A cleaning robot has its dust bin under the top deck. This part covers the bin and is lifted by hand; 50,000 a year. Sizes run from its hinge axis: x right, y forward, z up.

- Fixed 3 mm pins at x ±94, each between cheeks 10.8 apart. A 3 × 1 O-ring on each pin brakes the swing.
- Deck at z 4, inside a rim of radius 140 about y −68. The bin rises to z 4.3. Stay below z 10.
- A fixed front cover begins at y −9.5, its lower edge at z 4. Open past 90° and stop on that edge.
- Deck slots at x ±94 are 10.8 wide, from y −24.8 to 5.5. Below them, stay within 26 of the axis.
- Sprung catches reach in to x ±90.3 at y −5, z −14 to −16, and must hold the part shut.
- Fully open, it takes 11 N forward at its free edge.

The hinge lies below the deck and ahead of the cover's edge, so a flat plate can't reach it. Two goosenecks dip through the slots and come up to the pins. One face of each neck meets the cover's edge at 96°, and the catch clicks behind the same leg.

It's moulded in ABS, parted at the underside. A slide on each side forms the neck's crook and eye, which the mould's opening direction can't reach. The eye has a 4.6 mm seat that squeezes the O-ring by a fifth.

The plate is a disc of radius 133, 2.5 mm thick over its sunk middle and 4 mm near the hinge. Its straight edge is bevelled at 45° to clear the cover as it swings. A shallow scoop at the free edge takes a finger.

Each neck is 5.2 mm deep, grooved into three ribs. At 11 N it sees 5.5 N × 196 mm / 28 mm³ = 38 MPa, close to ABS's yield, so this is acceptable only as brief misuse.

The model, in CadQuery:

```python
"""Lid."""

import math
import cadquery as cq

RIB_DRAFT = 0.6
HEIGHT = 78
DECK = 73
LID_R, LID_EDGE, COVER_EDGE = 133, 57.7, 58.5
LID_UNDER, LID_PANEL, BORDER_R, BORDER_Y, BORDER_SLOPE = 74, 75.5, 123, 37, 2.4
CROWN = [(LID_R, 76.3, 0.8), (121, HEIGHT, 60)]
SCOOP_Y, SCOOP_W, SCOOP_L, SCOOP_DEPTH = -129, 24, 23, 1.9
HINGE_X, HINGE_Y, HINGE_Z = 94, 68, 69
LID_STOP = 96
NECK_W, NECK_OUT, NECK_IN, NECK_END, NECK_HUB, NECK_DRAFT = 10.4, 24.2, 19, 255, 3.4, 2
HINGE_PIN = (3, 18)
RING_SEAT = (4.6, 1.2)


def cos(angle):
    return math.cos(math.radians(angle))


def sin(angle):
    return math.sin(math.radians(angle))


def tan(angle):
    return math.tan(math.radians(angle))


def turned(point, angle):
    return point[0] * cos(angle) - point[1] * sin(angle), point[0] * sin(angle) + point[1] * cos(angle)


def along_x(x):
    """A workplane at x that sketches in (y, z) and draws along +x."""
    return cq.Workplane("YZ", origin=(x, 0, 0))


LID_SHUT = (0, -HINGE_Y, -HINGE_Z)  # the lid is drawn shut, about its hinge
RING_X = HINGE_X + NECK_W / 2 - 0.2 - RING_SEAT[1]


def scoop(grow=0):
    """The finger scoop under the lid's free edge: a shallow spindle along y."""
    across = ((SCOOP_W / 2) ** 2 + SCOOP_DEPTH ** 2) / (2 * SCOOP_DEPTH)
    end = across + grow - 2.25 * SCOOP_DEPTH
    return (
        cq.Workplane("YZ")
        .moveTo(-1.5 * SCOOP_L, end)
        .threePointArc((0, across + grow), (1.5 * SCOOP_L, end))
        .lineTo(1.5 * SCOOP_L, 0)
        .lineTo(-1.5 * SCOOP_L, 0)
        .close()
        .revolve(70, (0, 0), (1, 0))
        .rotate((0, 0, 0), (0, 1, 0), -35)
        .translate((0, SCOOP_Y, LID_UNDER + SCOOP_DEPTH - across))
    )


def lid_bevel(x0, x1):
    """The bevel that lets the straight edge clear the front cover."""
    return (
        along_x(x0)
        .polyline([
            (LID_EDGE - 4.4, LID_UNDER - 1),
            (LID_EDGE + 2, LID_UNDER - 1),
            (LID_EDGE + 2, HEIGHT - 0.6),
            (LID_EDGE, HEIGHT - 0.6),
        ])
        .close()
        .extrude(x1 - x0)
    )


def lid_panel():
    """The sunk panel."""
    edge = BORDER_R + BORDER_SLOPE / 2
    fade = (
        along_x(-LID_R)
        .polyline([
            (BORDER_Y, DECK - 1),
            (BORDER_Y, LID_UNDER),
            (BORDER_Y - 12, LID_PANEL + 0.5),
            (LID_R, LID_PANEL + 0.5),
            (LID_R, DECK - 1),
        ])
        .close()
        .extrude(2 * LID_R)
    )
    low, high = -1, BORDER_SLOPE + 1.2
    rim = (  # the scoop's rim
        cq.Workplane("XY", origin=(0, SCOOP_Y, DECK - 0.5))
        .ellipse(SCOOP_W / 2 + low, SCOOP_L + low)
        .workplane(offset=LID_PANEL + 0.5 - (DECK - 0.5))
        .ellipse(SCOOP_W / 2 + high, SCOOP_L + high)
        .loft()
    )
    return (
        cq.Workplane("XZ")
        .polyline([
            (0, LID_UNDER - 1),
            (edge, LID_UNDER - 1),
            (edge, LID_UNDER),
            (edge - BORDER_SLOPE, LID_PANEL),
            (0, LID_PANEL),
        ])
        .close()
        .revolve(360, (0, 0), (0, 1))
        .cut(fade)
        .cut(rim)
    )


def neck_crook():
    """The room inside a gooseneck and round its eye."""
    stop = turned((COVER_EDGE - HINGE_Y, DECK - HINGE_Z), LID_STOP)  # meets the front cover's edge
    under = LID_UNDER - HINGE_Z
    start, width = HINGE_X - NECK_W / 2 - 0.5, NECK_W + 1
    room = (
        along_x(start)
        .polyline([
            (-25, under), (7, under), (7, 0), (0, 0), (-1.5, -2),
            stop, (stop[0] - 5, stop[1] - 15), (-25, -25),
        ])
        .close()
        .extrude(width)
    )
    hub = along_x(start).circle(NECK_HUB).extrude(width)
    return along_x(start).circle(NECK_IN).extrude(width).intersect(room).cut(hub)


def neck_eye(reach):
    """The pin's bore and, at its outer end, the O-ring's seat."""
    start = HINGE_X - NECK_W / 2 - 0.5
    bore = along_x(start).circle(HINGE_PIN[0] / 2 + 0.08).extrude(RING_X - start)
    return bore.union(along_x(RING_X).circle(RING_SEAT[0] / 2).extrude(reach - RING_X))


def gooseneck():
    under = LID_UNDER - HINGE_Z
    hub = along_x(HINGE_X - NECK_W).circle(NECK_HUB).extrude(2 * NECK_W)
    drafted = (
        cq.Workplane(cq.Plane((HINGE_X, 0, under + 1), (1, 0, 0), (0, 0, -1)))
        .rect(NECK_W, 70)
        .extrude(under + 1 + 30, taper=NECK_DRAFT)
    )
    neck = (
        along_x(HINGE_X - NECK_W)
        .polyline([
            (-NECK_OUT, 0), (-NECK_OUT, under + 0.5), (-16, under + 0.5), (-16, 0),
            (3.3, 0), (3, -11), (-1, -20.5), turned((NECK_OUT, 0), NECK_END),
        ])
        .threePointArc(turned((NECK_OUT, 0), (180 + NECK_END) / 2), (-NECK_OUT, 0))
        .close()
        .extrude(2 * NECK_W)
        .union(hub)
        .intersect(drafted)
        .cut(neck_crook())
        .cut(neck_eye(HINGE_X + NECK_W))
    )
    spine = along_x(0).circle(NECK_OUT - 2.3).extrude(LID_R)
    spread = 2 * 15 * tan(RIB_DRAFT)
    for x in (-1.7, 1.7):  # two grooves leave three ribs
        groove = (
            cq.Workplane("XY", origin=(HINGE_X + x, -15, -26))
            .rect(1.4 + spread, 24 + spread)
            .extrude(15, taper=RIB_DRAFT)
            .cut(spine)
        )
        neck = neck.cut(groove)
    return neck


section = cq.Sketch().polygon(
    [(0, LID_UNDER), (LID_R, LID_UNDER), *[p[:2] for p in CROWN], (0, HEIGHT), (0, LID_UNDER)]
)
for x, z, radius in CROWN:
    section = section.reset().vertices(cq.selectors.NearestToPointSelector((x, z, 0))).fillet(radius)
section.reset()

scoop_roof = scoop(1.9).intersect(
    cq.Workplane("XY", origin=(0, 0, LID_UNDER + 1)).circle(LID_R - 0.2).extrude(HEIGHT - LID_UNDER - 1)
)
front = (
    cq.Workplane("XY", origin=(0, 0, DECK))
    .center(0, (LID_EDGE + LID_R + 1) / 2)
    .rect(2 * LID_R, LID_R + 1 - LID_EDGE)
    .extrude(HEIGHT + 1 - DECK)
)
plate = (
    cq.Workplane("XZ")
    .placeSketch(section)
    .revolve(360, (0, 0), (0, 1))
    .union(scoop_roof)
    .cut(front)
)

neck = gooseneck()
lid = (
    plate
    .cut(lid_panel())
    .cut(scoop())
    .cut(lid_bevel(-LID_R, LID_R))
    .translate(LID_SHUT)
    .union(neck)
    .union(neck.mirror("YZ"))
)

result = lid
```
